In a disc launcher, a rotating piece has to drive a pusher back and forth by 20 mm, twice a second. Heights are measured from the track's floor surface. The pusher slides from 0.1 to 4.1 mm above it and has a cross slot 4.25 mm wide. The floor is 1.6 mm thick, with a 25 mm round hole on the cam's axis. Below it a 2 mm steel pin, held only at its foot, reaches up to 1.9 mm under the surface, and a thrust boss ends at 11.5 mm under it. The drive comes from a 9-tooth pinion, module 0.5, shifted out by 0.45, 16.25 mm from the axis and 1.7 to 6.8 mm below the surface; the cam needs 56 teeth. A jammed disc can raise the torque to 0.36 N m.

A stroke of 20 mm needs a crank of 10 mm, and the 56-tooth wheel is large enough to carry it, so gear and crank become one acetal moulding. The crank pin is 4 mm across and ends 0.7 mm below the pusher's top. In mid-stroke a jam puts 0.36 / 0.010 = 36 N on it, 3.7 mm above the wheel, or about 21 MPa at its root with its 1.6 mm core. Toward the ends of the stroke the force grows: 1.3 mm short of them it is 72 N, or some 43 MPa, and in the last 0.6 mm a hard jam would pass acetal's yield point of about 60 MPa. A foam disc is too soft to stop the pusher there, but a hard object could bend the crank pin.

That force would also bend the steel pin, which has no upper support. So a raised rim, 24.7 mm across, runs in the floor's 25 mm hole and takes the side load close to the crank. It ends 0.6 mm below the track, clear of the discs.

The hub reaches down to the thrust boss with 0.2 mm of play, which gives a 9.5 mm bearing, and a cap closes it over the pin. The bore ends 0.8 mm above the pin's tip. With only 0.1 mm there, the cam would land on the pin and never on the boss. A 16 mm dowel may also be 0.5 mm too long, which would then press the wheel against the floor above it, 0.1 mm more than the gap allows. With 0.8 mm, even that dowel stays 0.1 mm clear when the hub rests on the boss. The cap is 0.8 mm thick and ends 0.3 mm below the track, so it comes no higher than the track's surface if the wheel rises to the floor. The underside is cored 2.2 mm deep for even walls.

CAD program (FreeCAD, mm):

```python
"""Feed cam. The underside of its teeth lies on z = 0, 6.1 mm below the track's floor surface; its crank pin stands on +y."""

import math
import FreeCAD as App
import Part
from FreeCAD import Vector

DRAFT = 1
RIB_DRAFT = 0.6
GAP = 0.15  # round a piece that is trapped in another
MODULE, SHIFT, BACKLASH = 0.5, 0.45, 0.12
PINION_Z = 9
OUTPUT_Z = 56
DECK_T = 1.6  # thickness of the track's floor
FIRST_GEAR = 3
GEAR_STEP = 3.2
LAST_W = 4.2
LAST_AT = FIRST_GEAR + 2 * GEAR_STEP
END_PLAY = 0.2
PIN_L = 16
RUN_BORE = 2.14
DISC_T = 4.5
CRANK = 10
CAM_PIN = 4
CAM_BORE = 25
CAM_PIN_SUNK = 2.4


def tan(angle):
    return math.tan(math.radians(angle))


def polar(radius, angle):
    return Vector(radius * math.cos(math.radians(angle)), radius * math.sin(math.radians(angle)), 0)


def turned(profile, at=(0, 0)):
    """A profile of (radius, height) revolved about the vertical through at."""
    points = [Vector(r, 0, z) for r, z in profile]
    face = Part.Face(Part.makePolygon(points + points[:1]))
    return face.revolve(Vector(0, 0, 0), Vector(0, 0, 1), 360).translated(Vector(at[0], at[1], 0))


def peg(at, d, start, end, angle=RIB_DRAFT):
    """A round boss or core pin, d across at start, narrowing toward end (widening if the angle is negative)."""
    return turned([(0, start), (d / 2, start), (d / 2 - abs(end - start) * tan(angle), end), (0, end)], at)


def seat(at, d, mouth, floor, angle=0):
    """Bore for a pin or shaft, d across at its floor, with its lead-in. Only a long one has draft."""
    lead, r = math.copysign(0.3, floor - mouth), d / 2 + abs(floor - mouth) * tan(angle)
    return turned([(0, mouth), (r + 0.2, mouth), (r, mouth + lead), (d / 2, floor), (0, floor)], at)


def gear_outline(teeth):
    """Involute teeth, 20 degrees, one of them on +x. Pinions are shifted out and wheels in by as much."""
    shift = SHIFT if teeth == PINION_Z else -SHIFT
    pitch, pressure = MODULE * teeth / 2, math.radians(20)
    base, root, tip = pitch * math.cos(pressure), pitch + MODULE * (shift - 1.25), pitch + MODULE * (shift + (0.8 if teeth == PINION_Z else 1))
    thick = MODULE * (math.pi / 2 + 2 * shift * math.tan(pressure)) - BACKLASH / 2

    def half_angle(r):
        roll = math.acos(min(base / r, 1))
        return math.degrees(thick / (2 * pitch) + math.tan(pressure) - pressure - math.tan(roll) + roll)

    foot = base if base > root + 0.1 else root
    radii, edges = [foot, (foot + tip) / 2, tip], []
    for k in range(teeth):
        at, after = 360 * k / teeth, 360 * (k + 1) / teeth
        rising, falling = [[polar(r, at + way * half_angle(r)) for r in radii[::-way]] for way in (-1, 1)]
        gap = [falling[-1], polar(root, at + half_angle(root)), polar(root, after - half_angle(root)), polar(foot, after - half_angle(foot))]
        edges += [Part.Arc(*rising).toShape(), Part.LineSegment(rising[-1], falling[0]).toShape(), Part.Arc(*falling).toShape()]
        edges += [Part.LineSegment(a, b).toShape() for a, b in zip(gap, gap[1:]) if a.distanceToPoint(b) > 0.01]
    return Part.Face(Part.Wire(edges))


def web(inner, outer, face, deep):
    """The ring that is cored out of a gear's face."""
    return turned([(inner, face), (inner + 0.2, face + deep), (outer - 0.2, face + deep), (outer, face)])


hub, pin_top = 1 + END_PLAY - 2 * GEAR_STEP, PIN_L - CAM_PIN_SUNK - LAST_AT + END_PLAY + 0.6  # clears a dowel 0.5 too long when the hub is on its boss
rim, rim_top = CAM_BORE / 2 - GAP, LAST_W + DECK_T - 0.3
cam = gear_outline(OUTPUT_Z).extrude(Vector(0, 0, LAST_W))
cam = cam.multiFuse([
    peg((0, 0), 5.6, 0, hub, DRAFT),
    peg((0, CRANK), CAM_PIN, LAST_W, LAST_W + DECK_T + DISC_T - 0.8, 0.5),
    turned([(rim - 1.4, LAST_W), (rim, LAST_W), (rim - 0.05, rim_top), (rim - 1.3, rim_top)]),  # runs in the channel's floor, and bears the crank's force
    peg((0, 0), 4.6, LAST_W, pin_top + 0.8, DRAFT),  # caps its steel pin
]).removeSplitter()
cam = cam.cut(web(3.4, 11.6, 0, 2.2))
cam = cam.cut(seat((0, 0), RUN_BORE, hub, pin_top))
cam = cam.cut(peg((0, CRANK), 1.6, 0, LAST_W + DECK_T))

result = cam
Part.show(result)
```
